Behind the 1.2 mm panel of an indoor 120 V strip, this insulating housing forms two NEMA 5-15R sockets and holds their contacts; 100,000 are needed a year. The panel has two windows, 33.5 mm round with flats 28.5 mm apart, at 38.9 mm centres with an M3 screw midway; from each window's centre the blades lie 3.2 mm to one side along the row and 6.35 mm either side of its centre line, and the earth pin 8.7 mm to the other side. Blade clips measure 12 x 5.3 mm on 0.8 mm spines 8.05 mm off the centre line, pin clips 7 x 8.3 mm on a 3.2 mm strap along it, which widens to a tapped 8 mm pad for the screw, all reaching 21 mm behind the panel, where a lid closes the housing; plugs push with 150 N, borne by steel ledges 16.8 mm above and below centre and 36.3 mm behind the panel, with 72 mm between the centres of neighbouring outlets and 36.6 mm of height.

Flame-retardant polycarbonate insulates and takes knocks from plugs. The body is injection moulded with a straight pull: one half forms the faces and slots, the other the pockets and legs. Outer walls are 2 mm, or 1.6 mm round the faces, with 1 degree of draft, ribs 1.5 mm with half a degree.

The two faces fill the windows with 0.25 mm of play and stand 3.3 mm proud of the panel. Their flats stop the body turning. A boss between them guides the screw.

Two legs, 12 x 2 mm, reach back to the ledges. A plug pushes off centre and puts about 100 N on each, on average only 5 MPa at their tapered ends.

Each clip has its own pocket, whose walls separate the poles and stop a leaf's tip when a plug is rocked. Notches with funnels locate the spines and the strap. The neutral slot is 8.7 mm long and the live one 7 mm, and ramps 0.8 mm deep lead the blades in.

The part in FreeCAD (millimetres):

```python
"""Outlet body."""

import FreeCAD as App
import Part
from FreeCAD import Vector
from math import atan2, degrees, radians, sqrt, tan

SHEET = 1.2
LEG_W = 12
FLAP_Y = -37.5
FACE_PITCH = 38.9
FACE_D = 33
FACE_FLATS = 28
FACE_H = SHEET + 3.3
FACE_EDGE = 0.8
FACE_XS = (-FACE_PITCH / 2, FACE_PITCH / 2)
BLADE_X, BLADE_Y, PIN_OFFSET = -3.2, 6.35, 11.9
PIN_X = BLADE_X + PIN_OFFSET
BLADE_SLOTS = [(BLADE_Y, 7), (-BLADE_Y, 8.7)]  # y and length: live, neutral
BLADE_SLOT_W, PIN_HOLE = 2.2, 5.3
RAMP_W, RAMP_DEPTH = 2.4, 0.8
BODY_L, BODY_W, BODY_R, FLOOR = 71.6, 35.6, 3, -21
HOLD_PLAY, SEAT_PLAY = 0.1, 0.2  # a contact's play along the plug's way, and to each side
RIM, LEG_END = FLOOR - HOLD_PLAY, FLAP_Y + SHEET
WALL, FACE_WALL, DRAFT, ROOT_R, POCKET_R = 2, 1.6, 1, 0.5, 0.4
RIB, RIB_DRAFT, BOSS_D, BORE_D = 1.5, 0.5, 7.5, 3.7
LEAD_IN = 0.7
LINE_T = 0.8
EARTH_T = 1
BLADE_CLIP_W = 12
PIN_CLIP_W = 7
CLIP_ROOT = 1.7
CLIP_TIP = 2.3
PIN_TIP = 3.7
BLADE_ROOM, PIN_ROOM = CLIP_TIP + 1.4, PIN_TIP + 1.55  # half widths of the pockets, whose walls stop a leaf's tip at 300 MPa, short of yield
POCKET_L, STOP_PITCH, STOP_END = BLADE_CLIP_W + 2 * SEAT_PLAY, 6, -2
SPINE_Y, SPINE_Z, SPINE_H, NOTCH_W = BLADE_Y + CLIP_ROOT, FLOOR + 2.2, 5.6, LINE_T + 0.2
STRAP_W = 3.2
PAD_D = 8


def edges_at(piece, z):
    return [e for e in piece.Edges if abs(e.CenterOfMass.z - z) < 0.01]


def arc(r, x, y, z, start, end):
    return Part.makeCircle(r, Vector(x, y, z), Vector(0, 0, 1), start, end)


def rounded(length, width, r, z):
    """A rectangle at the height z, with round corners unless r is 0."""
    x, y = length / 2 - r, width / 2 - r
    if r == 0:
        corners = [(-x, -y), (x, -y), (x, y), (-x, y), (-x, -y)]
        return Part.makePolygon([Vector(px, py, z) for px, py in corners])
    return Part.Wire(
        [
            Part.makeLine(Vector(x + r, -y, z), Vector(x + r, y, z)),
            arc(r, x, y, z, 0, 90),
            Part.makeLine(Vector(x, y + r, z), Vector(-x, y + r, z)),
            arc(r, -x, y, z, 90, 180),
            Part.makeLine(Vector(-x - r, y, z), Vector(-x - r, -y, z)),
            arc(r, -x, -y, z, 180, 270),
            Part.makeLine(Vector(-x, -y - r, z), Vector(x, -y - r, z)),
            arc(r, x, -y, z, 270, 360),
        ]
    )


def outlet_face(grow, r, z):
    """A circle with two flats, left and right."""
    radius = FACE_D / 2 + grow
    x = FACE_FLATS / 2 + grow - r
    y = sqrt((radius - r) ** 2 - x**2)
    a = degrees(atan2(y, x))
    return Part.Wire(
        [
            Part.makeLine(Vector(x + r, -y, z), Vector(x + r, y, z)),
            arc(r, x, y, z, 0, a),
            arc(radius, 0, 0, z, a, 180 - a),
            arc(r, -x, y, z, 180 - a, 180),
            Part.makeLine(Vector(-x - r, y, z), Vector(-x - r, -y, z)),
            arc(r, -x, -y, z, 180, 180 + a),
            arc(radius, 0, 0, z, 180 + a, 360 - a),
            arc(r, x, -y, z, 360 - a, 360),
        ]
    )


def on_faces(piece):
    """A piece repeated on both outlet faces."""
    return [piece.translated(Vector(x, 0, 0)) for x in FACE_XS]


def drafted(length, width, r, z, height, draft):
    """A rectangle at the height z, extruded with draft and with its sharp corners kept."""
    inset = abs(height) * tan(radians(draft))
    start = rounded(length, width, r, z)
    end = rounded(length - 2 * inset, width - 2 * inset, max(r - inset, 0), z + height)
    return Part.makeLoft([start, end], True, True)


def drafted_face(grow, z, height):
    """The outline of an outlet face at the height z, extruded with draft."""
    inset = height * tan(radians(DRAFT))
    start = outlet_face(grow, 1, z)
    end = outlet_face(grow - inset, 1 - inset, z + height)
    return Part.makeLoft([start, end], True, True)


def pocket_block(top):
    """The walls round one socket's blade clips, with two arms beside its earth clip."""
    height = FLOOR - top
    walls = drafted(
        POCKET_L + 2 * RIB, 2 * (BLADE_Y + BLADE_ROOM + RIB), RIB + ROOT_R, top, height, RIB_DRAFT
    ).translated(Vector(BLADE_X, 0, 0))
    arms = drafted(
        PIN_X + WALL, 2 * (PIN_ROOM + RIB), 0, top, height, RIB_DRAFT
    ).translated(Vector((PIN_X + WALL) / 2, 0, 0))
    earth = drafted(
        2 * PIN_CLIP_W, 2 * PIN_ROOM, ROOT_R, top, height, -RIB_DRAFT
    ).translated(Vector(PIN_X + PIN_CLIP_W / 2 - SEAT_PLAY, 0, 0))
    return walls.fuse(arms).cut(earth).removeSplitter()


def notch(width, top, funnel):
    """A drafted notch in the ribs, from its funnel at the floor up to the height top."""
    neck = width / 2 + (top - FLOOR - funnel) * tan(radians(RIB_DRAFT))
    side = [(neck + funnel / 2, FLOOR), (neck, FLOOR + funnel), (width / 2, top)]
    outline = side + [(-y, z) for y, z in side[::-1]] + side[:1]
    reach = BODY_L / 2 - 2 * WALL
    wire = Part.makePolygon([Vector(-reach, y, z) for y, z in outline])
    return Part.Face(wire).extrude(Vector(2 * reach, 0, 0))


ceiling, blades = FACE_H - WALL, [x + BLADE_X for x in FACE_XS]
body = drafted(BODY_L, BODY_W, BODY_R, RIM, -RIM, DRAFT)
body = body.fuse(on_faces(drafted_face(0, 0, FACE_H))).removeSplitter()
body = body.makeFillet(FACE_EDGE, edges_at(body, FACE_H))

# Hollow from the back, with two legs that reach the chassis's flaps
body = body.cut(
    drafted(BODY_L - 2 * WALL, BODY_W - 2 * WALL, BODY_R - WALL, RIM, -RIM - WALL, DRAFT)
)
leg_y = (BODY_W - WALL) / 2
leg = drafted(LEG_W, WALL, 0, RIM, LEG_END - RIM, RIB_DRAFT)
body = body.fuse([leg.translated(Vector(0, y, 0)) for y in (-leg_y, leg_y)]).removeSplitter()

# The screw's boss on its rib
boss_h = -WALL - FLOOR
boss = Part.makeCone(
    BOSS_D / 2 - boss_h * tan(radians(RIB_DRAFT)), BOSS_D / 2, boss_h, Vector(0, 0, FLOOR)
)
boss.rotate(Vector(0, 0, 0), Vector(0, 0, 1), 90)  # puts the cone's seam inside the rib
boss = boss.fuse(drafted(RIB, BODY_W - WALL, 0, -WALL, -boss_h, RIB_DRAFT)).removeSplitter()
body = body.fuse(boss).removeSplitter()
body = body.makeFillet(ROOT_R, edges_at(body, -WALL))
body = body.cut(
    Part.makeCone(
        BORE_D / 2 + FLOOR * tan(radians(RIB_DRAFT)), BORE_D / 2, -FLOOR, Vector(0, 0, FLOOR)
    )
)

# Each face is cored out, and has a pocket for each clip, with two stops for the inner leaves
body = body.cut(on_faces(drafted_face(-FACE_WALL, -WALL - ROOT_R, FACE_H + ROOT_R)))
body = body.fuse(on_faces(pocket_block(ceiling))).removeSplitter()
pocket_y = (BLADE_Y + BLADE_ROOM + RIB / 2) / 2
pocket = drafted(
    POCKET_L, BLADE_Y + BLADE_ROOM - RIB / 2, ROOT_R, ceiling, FLOOR - ceiling, -RIB_DRAFT
)
pocket = pocket.makeFillet(POCKET_R, edges_at(pocket, ceiling))
body = body.cut(
    [pocket.translated(Vector(x, y, 0)) for x in blades for y in (-pocket_y, pocket_y)]
)
stop = drafted(RIB, 2 * (BLADE_Y - BLADE_ROOM), 0, ceiling, STOP_END - ceiling, RIB_DRAFT)
body = body.fuse(
    [
        stop.translated(Vector(x + dx, 0, 0))
        for x in blades
        for dx in (-STOP_PITCH / 2, STOP_PITCH / 2)
    ]
).removeSplitter()

# Notches beside the clips set the spines and the strap, and hold them down; a round recess takes the strap's pad
spine_notch = notch(NOTCH_W, SPINE_Z + SPINE_H, 2 * LEAD_IN)
body = (
    body.cut(spine_notch.translated(Vector(0, -SPINE_Y, 0)))
    .cut(spine_notch.translated(Vector(0, SPINE_Y, 0)))
    .cut(notch(STRAP_W + 2 * SEAT_PLAY, FLOOR + EARTH_T, EARTH_T / 2))
    .cut(Part.makeCylinder(PAD_D / 2 + 2 * SEAT_PLAY, EARTH_T, Vector(0, 0, FLOOR)))
    .removeSplitter()
)

# Earth holes, and blade slots with their ramps
pin_r = PIN_HOLE / 2
earth_hole = Part.Wire(
    [
        arc(pin_r, PIN_X, 0, FACE_H, 90, 270),
        Part.makeLine(Vector(PIN_X, -pin_r, FACE_H), Vector(PIN_X + pin_r, -pin_r, FACE_H)),
        Part.makeLine(
            Vector(PIN_X + pin_r, -pin_r, FACE_H), Vector(PIN_X + pin_r, pin_r, FACE_H)
        ),
        Part.makeLine(Vector(PIN_X + pin_r, pin_r, FACE_H), Vector(PIN_X, pin_r, FACE_H)),
    ]
)
body = body.cut(on_faces(Part.Face(earth_hole).extrude(Vector(0, 0, -WALL))))
for x in blades:
    for y, length in BLADE_SLOTS:
        slot = Part.makeBox(
            length,
            BLADE_SLOT_W,
            WALL,
            Vector(x - length / 2, y - BLADE_SLOT_W / 2, FACE_H - WALL),
        )
        ramp = Part.makeLoft(
            [
                rounded(length, BLADE_SLOT_W, 0, FACE_H - RAMP_DEPTH),
                rounded(length + 2 * RAMP_W, BLADE_SLOT_W + 2 * RAMP_W, 0, FACE_H),
            ],
            True,
            True,
        )
        body = body.cut(slot).cut(ramp.translated(Vector(x, y, 0)))

result = body.removeSplitter()
Part.show(result)
```
